Lower half of a folding quadcopter's body. Datum: ground z 0, middle of the rotors x 0, y 0, nose toward -x.

- Upper shell: meets it at z 19.5. Eight 1.4 x 5 screws go up into its 3 mm bosses, on the arms' axes and at (±27, ±15.2).
- Four arms turn by hand through 120 degrees about (±46, ±39.3). Each has a ring, bore 5.3, outside 8.8, from z 15.4 to 21.8, with a cam of radius 5.2.
- Hold each open arm on its stop with about 10 mN m; let go at about 60.
- Battery pack: 23.6 wide, 13.5 high, underside z 5.7, from x -10 to the tail at 58. It slides out aft, latches in a belly window and must not enter upside down; its lower edges are bevelled by 2.4.
- Flight board: 44 x 32, underside z 21.5, holes at (±18, ±13.9).
- Camera barrel: 3 mm trunnions at x -52, z 9.6, put in from above.
- Downward camera: 6 x 6, at x -33.
- Nose lens: lower edge z 14.6. Two screws at (-50.3, ±13.2) hold it and the camera's clamp.
- Video module: underside z 10.8, holes at (-39.5, 9) and (-25.5, -9).
- Battery contacts: two blades under the flight board, at y ±2.5, underside z 13.1. Their ears, from x -13.4 to -11.3, take the pack's push and pull.
- Motor leads: two of 0.6 mm from each arm, gripped in its root.
- Must survive a 1 m fall at 113 g. 100,000 a year.

So many neighbours drop in from above that I make this one ABS moulding, parted at the seam, with 1.1 mm walls. Each arm turns on a hollow post, 5.2 mm at its top, so a screw can pass up inside it to the upper shell.

The hold on the arms is moulded in too. A leaf 12 mm long tapers from 2.1 mm at its root to 1.1 at its nose. The cam lifts it 1.0 mm; as a plain strip that strains the root by 1.5 x 2.1 x 1.0 / 12² = 2.2%, and the taper lowers it. ABS takes that for the moment of folding.

Four hooks reach 1.3 mm over the pack. Windows in the belly under hooks and leaves let the mould shape their undersides without slides. Two filled corners at the bay's mouth refuse a pack that is upside down. The trunnions lie in saddles that are open at the top.

CAD program (FreeCAD, mm):

```python
"""Lower shell."""

import math
import FreeCAD as App
import Part
from FreeCAD import Vector

ROTOR_X, ROTOR_Y = 62, 67
ARM_ANGLE, ARM_LENGTH = 60, 32
HINGE_X = ROTOR_X - ARM_LENGTH * math.cos(math.radians(ARM_ANGLE))
HINGE_Y = ROTOR_Y - ARM_LENGTH * math.sin(math.radians(ARM_ANGLE))
CORNERS = {"front left": (-1, -1), "rear left": (1, -1), "rear right": (1, 1), "front right": (-1, 1)}
WALL, RIB = 1.1, 1.0
DRAFT, FINE_DRAFT = 1.2, 0.6  # outer walls; ribs, bosses and bores
SCREW_SHORT = 4
PILOT, CLEAR, BOSS, SKIN_BOSS = 1.1, 1.6, 3.1, 3  # SKIN_BOSS: the upper shell's bosses, which are slimmer
WELL, TUBE = 3.1, 5.2  # a sunk screw's counterbore and the tube round it
BELLY, SEAM, CROWN = 4.6, 19.5, 32.3
FLOOR = BELLY + WALL
NOSE_X = -66
TAIL_X = 58
TAIL_RADIUS = 82
WAIST = [(-6.9, 21.4), (44, 19.5), (62, 14.8)]
FLANK = [(-61, 13.2), (-51.8, 22.4), (-8, 22.4), *WAIST]
NOSE_LEAN, CHEEK_LEAN, FLANK_LEAN = 14, 10, 2
CHIN = [(-59.6, 13.3), (-42.9, 30), (70, 30)]
CHIN_Z, CHIN_LEAN, JOWL_LEAN = 14, 33, 28
BILGE_Z, BILGE_LEAN = 7, 38
PORT_X, PORT_Y, PORT_D, PORT_BORE = 14.5, 22.4, 4, 1.9  # the small boss in each flank
LENS_Z = 14.6
LENS_HALF = 20.3
SHELL_SCREW = (27, 15.2)
HINGE_SEAT, BODY_SEAT = 16.4, 24.2  # the seats of the screws in the hinges and in the body
ROOT = [(-31, 9.2), (0.3, 7), (4.5, 4.1)]
JAW_Z, KNEE_U, BUTTRESS = 12.9, -10.7, (-18.5, 5.2)
LINK_Z = 15.4
LINK_TOP = 21.8
LINK_HALF = 4.4
JAW_PLAY = 0.1
DRUM_D = 7.2
SHOULDER = [(0, -3), (0, -6.8), (0.5, -6.8), (4.2, -4.2), (4.2, -3)]  # the open arm butts against the end of the root's outer wall
STOP_V, CLIP_U, CLIP_Z, CLIP_SLOT = -5.5, -25, (16, 18.5), 1  # the inner face of that wall's end; the fork that grips the two leads
NOSE_ANGLE = 218
NOSE_SEAT = 5.25
NOSE_D = 1.2
LEAF_FACE, LEAF_LENGTH, LEAF_T, LEAF_Z, LEAF_PRELOAD = 5.3, 12, (1.1, 2.1), (15.5, 21.6), 0.45  # 0.3 of it is left once ring and stop have taken up their play
LEAF_MIDDLE = sum(LEAF_Z) / 2
CAMERA_X = -52
CAMERA_Z = 9.6
BARREL_R = 5.4
TRUNNION_D, TRUNNION_END, TRUNNION_PLAY, CHEEK_Y = 3, 9.2, 0.1, 7.5
HOOD_END = 6
STOP_LUG_HALF = 0.6
EYE_SIZE = 6
EYE_D = 4
CLAMP_SCREW = (-50.3, 13.2)
FLOW_X = -33
VIDEO_Z = 10.8
VIDEO_HOLES = [(-39.5, 9), (-25.5, -9)]
BOARD_L, BOARD_W, BOARD_T, BOARD_Z, BOARD_HOLE = 44, 32, 0.8, 21.5, (18, 13.9)
BOARD_TOP = BOARD_Z + BOARD_T
PACK_X = -10
PACK_HALF = 11.8
PACK_LID = 18.2
PACK_WALL = 1
BAY_PLAY = 0.2
PACK_KEY = 2.4
HOOK_XS, HOOK_REACH, HOOK_T, HOOK_Z = ((4, 9), (36, 41)), 1.5, 1.4, PACK_LID + PACK_WALL + 0.15  # hooks on the bay's walls keep it down
LATCH_HALF = 5.1
LATCH_BARB = (46.2, 48.7, 50.5)
GRIP_XS = (44.6, 47.2, 49.8)
GRIP_HALF = 2.8
CONTACT_Y = 2.5
CONTACT_Z = 13.1
CONTACT_EARS = (-13.4, -11.3)
CONTACT_LEG_X = -18.5
BLADE_W = 2.2
CONTACT_W = 3.8


def tan(angle):
    return math.tan(math.radians(angle))


def both(half):
    """A whole outline from its half at +y."""
    return [*half, *((x, -y) for x, y in reversed(half))]


def four(x, y):
    return [(sx * x, sy * y) for sx, sy in CORNERS.values()]


def placed(shape, origin, x_dir, z_dir):
    """Puts a shape drawn at the origin into the frame with these axes."""
    shape.Placement = App.Placement(Vector(*origin), App.Rotation(Vector(*x_dir), Vector(0, 0, 0), Vector(*z_dir), "ZXY"))
    return shape


def block(outline, z0, z1, lean=0, at=None, inside=0):
    """A drafted prism. The outline holds at height at; going up, each side leans in by its lean; inside moves all sides in."""
    leans = lean if isinstance(lean, list) else [lean] * len(outline)
    sides = list(zip(outline, outline[1:] + outline[:1]))
    turn = math.copysign(1, sum(a[0] * b[1] - a[1] * b[0] for a, b in sides))
    inward = [Vector(turn * (a[1] - b[1]), turn * (b[0] - a[0]), 0).normalize() for a, b in sides]

    def level(z):
        by = [(z - (z0 if at is None else at)) * tan(a) + inside * math.hypot(1, tan(a)) for a in leans]
        corners = []
        for k, (x, y) in enumerate(outline):
            m, n = inward[k - 1], inward[k]
            sine = m.cross(n).z
            corners.append(Vector(x + (by[k - 1] * n.y - by[k] * m.y) / sine, y + (by[k] * m.x - by[k - 1] * n.x) / sine, z))
        return corners

    low, high = level(z0), level(z1)
    walls = [[low[k - 1], low[k], high[k], high[k - 1]] for k in range(len(outline))]
    return Part.Solid(Part.Shell([Part.Face(Part.makePolygon(corners + corners[:1])) for corners in (low, high, *walls)]))


def rib(xs, ys, root, tip, draft=FINE_DRAFT):
    """A box that has its size at height tip and thickens toward height root."""
    outline = [(xs[0], ys[0]), (xs[1], ys[0]), (xs[1], ys[1]), (xs[0], ys[1])]
    return block(outline, min(root, tip), max(root, tip), draft if tip > root else -draft, at=tip)


def peg(at, d, root, tip, draft=FINE_DRAFT):
    """A round boss or core pin that is d across at height tip and thickens toward height root."""
    height = abs(root - tip)
    pin = Part.makeCone(d / 2, d / 2 + height * tan(draft), height) if draft else Part.makeCylinder(d / 2, height)
    return placed(pin, (*at, tip), (0, -1, 0) if math.hypot(*at) > 20 else (1, 0, 0), (0, 0, root - tip))


def arc_wall(x, radius, lean, at, inside=0):
    """All that lies behind the curved nose (x < 0) or ahead of the curved tail."""
    radii = [radius - (z - at) * tan(lean) - inside * math.hypot(1, tan(lean)) for z in (0, CROWN + 2)]
    return placed(Part.makeCone(*radii, CROWN + 2), (x - math.copysign(radius, x), 0, 0), (0, 1, 0), (0, 0, 1))


def both_sides(shape):
    return [shape, Part.Compound([shape]).mirror(Vector(0, 0, 0), Vector(0, 1, 0))]


def at_corners(shape):
    """Four copies of a feature that is drawn at the rear right corner."""
    pair = both_sides(shape)
    return pair + [s.rotated(Vector(0, 0, 0), Vector(0, 0, 1), 180) for s in pair]


ROOT_PLACE = App.Placement(Vector(HINGE_X, HINGE_Y, 0), App.Rotation(Vector(0, 0, 1), ARM_ANGLE)).toMatrix()
LEAF_PLACE = ROOT_PLACE * App.Placement(Vector(0, 0, 0), App.Rotation(Vector(0, 0, 1), NOSE_ANGLE + 90)).toMatrix()  # the leaf's nose lies on -y and its root toward -x


def flank_leans(front, rear):
    half = [-CHEEK_LEAN, front, rear, rear, rear]
    return [*half, rear, *reversed(half), -NOSE_LEAN]


def root_bottom(inside):
    """The lower half of the rear right root: the jaw, and the buttress that runs down to the belly."""
    side = [(ROOT[0][0] - 3, BUTTRESS[1]), BUTTRESS, (KNEE_U, JAW_Z), (ROOT[-1][0] + 3, JAW_Z), (ROOT[-1][0] + 3, SEAM + 4), (ROOT[0][0] - 3, SEAM + 4)]
    root = block(both(ROOT), BELLY, SEAM + bool(inside), -DRAFT, SEAM, inside)
    root = root.common(block(side, -12, 12, inside=inside).rotated(Vector(0, 0, 0), Vector(1, 0, 0), 90))
    return root.transformed(ROOT_PLACE)


def arm_sweep(z0, z1, play, lean):
    """The room in the rear right root that its arm swings through. The outer wall's end stops it open, the inner wall's folded."""
    angle, half = math.radians(ARM_ANGLE), LINK_HALF + play
    out = Vector(math.cos(angle), math.sin(angle), 0)
    aside, stop = Vector(out.y, -out.x, 0) * 9, out * (SHOULDER[0][0] - play)
    corners = [stop, stop + aside, aside + out * 12, Vector(0, 16, 0), Vector(-16, 4, 0), Vector(-16, -half, 0), Vector(-1, -half, 0)]
    return block([(HINGE_X + p.x, HINGE_Y + p.y) for p in corners], z0, z1, lean)


def ports(d=PORT_D, length=2.4, angle=180):
    """The small boss on the seam of each flank, or its bore."""
    port = Part.makeCylinder(d / 2, length, Vector(0, 0, 0), Vector(0, 0, 1), angle)
    return both_sides(placed(port, (PORT_X, PORT_Y, SEAM), (-1, 0, 0), (0, -1, 0)))


def lower_hull(inside):
    """The lower shell's outside, or the room at that distance inside it."""
    chin_leans = [-JOWL_LEAN, 0, 0, 0, -JOWL_LEAN, -CHIN_LEAN]
    hull = block(both(FLANK), BELLY + inside, SEAM + bool(inside), flank_leans(-FLANK_LEAN, -FLANK_LEAN), SEAM, inside)
    hull = hull.common(block(both(CHIN), BELLY - 1, SEAM + 2, chin_leans, CHIN_Z, inside))
    hull = hull.common(block(both(FLANK), BELLY - 0.6, SEAM + 2, -BILGE_LEAN, BILGE_Z, inside))
    hull = hull.common(arc_wall(TAIL_X, TAIL_RADIUS, -FLANK_LEAN, SEAM, inside))
    return hull.fuse(at_corners(root_bottom(inside))).removeSplitter()


SHELL_SCREWS = [(at, seat) for spot, seat in (((HINGE_X, HINGE_Y), HINGE_SEAT), (SHELL_SCREW, BODY_SEAT)) for at in four(*spot)]
CLAMP_SCREWS = [(CLAMP_SCREW[0], s * CLAMP_SCREW[1]) for s in (1, -1)]


def leaf_form(z0, z1, grow=0):
    """The free length of the rear right detent leaf, thicker toward its root, with its nose. It is drawn as moulded: the cam bends it out by the preload."""
    tip, nose, root = NOSE_D / 2, NOSE_SEAT - LEAF_PRELOAD, (grow or -0.3) - LEAF_LENGTH
    outline = [(tip, -nose), (-tip, -nose), (-tip, -LEAF_FACE), (root, -LEAF_FACE), (root, -LEAF_FACE - LEAF_T[1]), (tip, -LEAF_FACE - LEAF_T[0])]
    radii = [tip + grow + (LEAF_MIDDLE - z) * tan(FINE_DRAFT) for z in (z0, z1)]
    cone = placed(Part.makeCone(*radii, z1 - z0), (0, -nose, z0), (0, -1, 0), (0, 0, 1))
    return block(outline, z0, z1, FINE_DRAFT, LEAF_MIDDLE, -grow).fuse(cone).transformed(LEAF_PLACE)


def detent():
    """The rear right leaf, with a lead-in for the ring on its nose, and its anchor: two ribs that make a hollow triangle with the root's wall."""
    anchor = rib((-LEAF_LENGTH - 7, -LEAF_LENGTH), (-LEAF_FACE - 5.2, -LEAF_FACE + 0.6), 0, LEAF_Z[1])
    anchor = anchor.cut(rib((-2 * LEAF_LENGTH, -LEAF_LENGTH - WALL - 0.2), (-LEAF_FACE - 3.9, 0), CROWN, 1))
    anchor = anchor.cut(rib((-2 * LEAF_LENGTH, -LEAF_LENGTH - 3), (-3 * LEAF_FACE, 0), CROWN, SEAM - 0.2))
    room = block(both(ROOT), 0, SEAM - 0.1).fuse(block(both(ROOT), SEAM - 1, CROWN, DRAFT, SEAM, WALL + 0.2))
    anchor = anchor.transformed(LEAF_PLACE).common(room.transformed(ROOT_PLACE))
    lead = placed(Part.makeCylinder(1.5, 1), (0, LEAF_PRELOAD - NOSE_SEAT, LEAF_Z[1]), (1, 0, 0), (0, 2, 1))
    return leaf_form(JAW_Z, LEAF_Z[1]).cut(lead.transformed(LEAF_PLACE)).fuse(anchor)


def belly_cores():
    """The hollows that open downward in the lower shell: screw wells, the board's posts, windows under the detent leaves and the pack's hooks, the slot under the lens's sill."""
    bay = PACK_HALF + BAY_PLAY
    sill = rib((NOSE_X, CAMERA_X - HOOD_END - 0.2), (-CHEEK_Y + 0.1, CHEEK_Y - 0.1), 0, LENS_Z - 0.1 - WALL)
    hooks = [window for x0, x1 in HOOK_XS for window in both_sides(rib((x0 - 0.2, x1 + 0.2), (bay - HOOK_REACH - 0.2, bay), BELLY - 1, HOOK_Z))]
    return [*(peg(at, WELL, 0, seat) for at, seat in SHELL_SCREWS), *(peg(at, CLEAR, 0, BOARD_Z - SCREW_SHORT - WALL) for at in four(*BOARD_HOLE)),
            *at_corners(leaf_form(BELLY, LEAF_Z[0], 0.25)), *hooks, sill]


def slot(x, y, length, width, angle=0):
    """A cutter for a round-ended slot through the belly."""
    r, h = width / 2, (length - width) / 2
    a, b, c, d = Vector(-h, -r, 0), Vector(h, -r, 0), Vector(h, r, 0), Vector(-h, r, 0)
    outline = Part.Wire([
        Part.LineSegment(a, b).toShape(),
        Part.Arc(b, Vector(h + r, 0, 0), c).toShape(),
        Part.LineSegment(c, d).toShape(),
        Part.Arc(d, Vector(-h - r, 0, 0), a).toShape(),
    ])
    solid = Part.Face(outline).extrude(Vector(0, 0, WALL))
    return solid.rotated(Vector(0, 0, 0), Vector(0, 0, 1), angle).translated(Vector(x, y, BELLY))


bay, shelf_x, cheek_top = PACK_HALF + BAY_PLAY, CAMERA_X + BARREL_R + 0.5, LENS_Z - 0.2
tubes = [peg(at, TUBE, 0, max(LINK_TOP, seat + 2 * WALL)) for at, seat in SHELL_SCREWS]  # hinge posts and screw tubes
fittings = tubes[0].fuse(tubes[1:])
fittings = fittings.fuse([peg(at, DRUM_D, 0, LINK_Z - JAW_PLAY) for at in four(HINGE_X, HINGE_Y)])
fittings = fittings.fuse([peg(at, BOSS + 0.3, 0, BOARD_Z) for at in four(*BOARD_HOLE)])
fence = rib((BOARD_HOLE[0] - WALL / 2, BOARD_HOLE[0] + WALL / 2), (BOARD_HOLE[1] + 1, BOARD_W / 2 + 0.3 + WALL), 0, BOARD_TOP + 0.4)  # fences that locate the board
fittings = fittings.fuse(at_corners(fence.cut(rib((0, BOARD_L), (0, BOARD_W / 2 + 0.1), CROWN, BOARD_Z, 8))))
fittings = fittings.fuse([peg(at, BOSS, 0, z) for spots, z in ((CLAMP_SCREWS, LENS_Z), (VIDEO_HOLES, VIDEO_Z)) for at in spots])
fittings = fittings.fuse(both_sides(rib((PACK_X - 0.1 - WALL, TAIL_X), (bay, bay + WALL), 0, 12)))  # battery bay
for xs in HOOK_XS:
    hook = rib(xs, (bay, bay + HOOK_T), 0, HOOK_Z + HOOK_T).fuse(rib(xs, (bay - HOOK_REACH, bay + HOOK_T), HOOK_Z, HOOK_Z + HOOK_T))
    fittings = fittings.fuse(both_sides(hook))
fittings = fittings.fuse(rib((PACK_X - 0.1 - WALL, PACK_X - 0.1), (-bay - 0.5, bay + 0.5), 0, CONTACT_Z + 2))  # the contacts' ears drop between this wall and the next
fittings = fittings.fuse(rib((CONTACT_EARS[0] - 0.3 - WALL, CONTACT_EARS[0] - 0.1), (-CONTACT_Y - CONTACT_W, CONTACT_Y + CONTACT_W), 0, CONTACT_Z + 2))
fittings = fittings.cut(both_sides(rib((CONTACT_LEG_X, PACK_X + 1), (CONTACT_Y - BLADE_W / 2 - 0.1, CONTACT_Y + BLADE_W / 2 + 0.1), SEAM, CONTACT_Z - 0.05, 6)))
fittings = fittings.fuse(both_sides(rib((CAMERA_X - 5.5, shelf_x + RIB), (CHEEK_Y - 0.5, CHEEK_Y + WALL + 0.1), 0, cheek_top)))  # camera pocket
fittings = fittings.fuse(rib((shelf_x - 0.5, shelf_x + RIB + 0.2), (-CHEEK_Y, CHEEK_Y), 0, CAMERA_Z - STOP_LUG_HALF - 0.03))
pocket = EYE_SIZE / 2 + 0.1  # downward camera
fittings = fittings.fuse(rib((FLOW_X - pocket - WALL, FLOW_X + pocket + WALL), (-pocket - WALL, pocket + WALL), 0, FLOOR + 2))
fittings = fittings.cut(rib((FLOW_X - pocket, FLOW_X + pocket), (-pocket, pocket), FLOOR + 3, FLOOR))
fittings = fittings.fuse(at_corners(detent()))
fittings = fittings.fuse(at_corners(rib((-2.2, SHOULDER[0][0] - 0.06), (SHOULDER[1][1], STOP_V), 0, SEAM - 0.1).transformed(ROOT_PLACE)))  # buttresses of the stops
clip = rib((CLIP_U - RIB / 2, CLIP_U + RIB / 2), (-2.2, 2.2), 0, CLIP_Z[1])
clip = clip.cut(rib((CLIP_U - 2, CLIP_U + 2), (-CLIP_SLOT / 2, CLIP_SLOT / 2), SEAM, CLIP_Z[0], 2))
fittings = fittings.fuse(at_corners(clip.transformed(ROOT_PLACE)))
for x, y in ((-14, FLANK[1][1]), (4, 21)):  # tabs that line up the two shells
    tab = rib((x, x + WALL + 0.2), (y - WALL - 1.6, y - WALL - 0.2), 0, SEAM + 1.8)
    tab = tab.fuse(rib((x + 0.1, x + WALL + 0.1), (y - WALL - 1, y), 0, SEAM - 0.2))
    fittings = fittings.fuse(both_sides(tab))
fittings = fittings.removeSplitter()

shell = lower_hull(0).fuse(ports())
shell = shell.cut([lower_hull(WALL), *ports(PORT_BORE, 4, 360)])
shell = shell.cut(at_corners(arm_sweep(JAW_Z + WALL, SEAM + 1, 0, -FINE_DRAFT)))
shell = shell.cut(rib((NOSE_X, CLAMP_SCREW[0] + 2), (-LENS_HALF - 0.1, LENS_HALF + 0.1), SEAM + 1, LENS_Z - 0.1))
mouth = rib((TAIL_X - 6, TAIL_X + 1), (-bay, bay), SEAM + 1, FLOOR)
shell = shell.cut(mouth.common(block(both([(0, bay), (2 * TAIL_X, bay)]), FLOOR, SEAM + 1, [-45, 0, -45, 0], FLOOR + PACK_KEY - 0.1)))  # its two filled corners key the pack
room = lower_hull(WALL / 2).fuse(rib((-60, 55), (-50, 50), CROWN, SEAM, 0)).removeSplitter()
shell = shell.fuse(fittings.common(room)).removeSplitter()
shell = shell.cut(rib((CAMERA_X - HOOD_END - 0.2, shelf_x), (-CHEEK_Y, CHEEK_Y), SEAM, 0))
saddle = TRUNNION_D / 2 + TRUNNION_PLAY
half_width = TRUNNION_END + 0.4
a, bottom, b, c, d = [Vector(CAMERA_X + x, -half_width, CAMERA_Z + z)
                      for x, z in ((-saddle, 0), (0, -saddle), (saddle, 0), (saddle + 0.1, 6), (-saddle - 0.1, 6))]
outline = Part.Wire([Part.Arc(a, bottom, b).toShape()] + Part.makePolygon([b, c, d, a]).Edges)
shell = shell.cut(Part.Face(outline).extrude(Vector(0, 2 * half_width, 0)))
shell = shell.cut(belly_cores())
shell = shell.cut([peg(at, SKIN_BOSS + 0.12, CROWN, seat + WALL) for at, seat in SHELL_SCREWS])  # the upper shell's bosses drop in
shell = shell.cut([peg(at, CLEAR, seat - 1, seat + 2, 0) for at, seat in SHELL_SCREWS])
for spots, z in ((four(*BOARD_HOLE), BOARD_Z), (CLAMP_SCREWS, LENS_Z), (VIDEO_HOLES, VIDEO_Z)):
    shell = shell.cut([peg(at, PILOT, z, z - SCREW_SHORT - 0.1) for at in spots])
# vents, the downward camera's hole and the latch's window with its throat
holes = [slot(x, 3.6 * k, 10, 1.3) for x in (2, 16, 30) for k in (-2, -1, 0, 1, 2)]
holes += [slot(FLOW_X + 0.5 + x, y, 5, 1.3, 90) for x in (-2.8, 0, 2.8) for y in (-8.5, 8.5)]
holes.append(Part.makeCylinder(EYE_D / 2 + 0.2, WALL, Vector(FLOW_X, 0, BELLY)))
window = Part.makeBox(LATCH_BARB[2] + 0.15 - GRIP_XS[0] + 2, 2 * LATCH_HALF + 1, WALL, Vector(GRIP_XS[0] - 2, -LATCH_HALF - 0.5, BELLY))
holes.append(window.makeFillet(0.4, [e for e in window.Edges if e.BoundBox.ZLength > WALL / 2]))
holes.append(Part.makeBox(TAIL_X, 2 * GRIP_HALF + 1, WALL, Vector(GRIP_XS[0] - 2, -GRIP_HALF - 0.5, BELLY)))
shell = shell.cut(holes)

result = shell.removeSplitter()
Part.show(result)
```
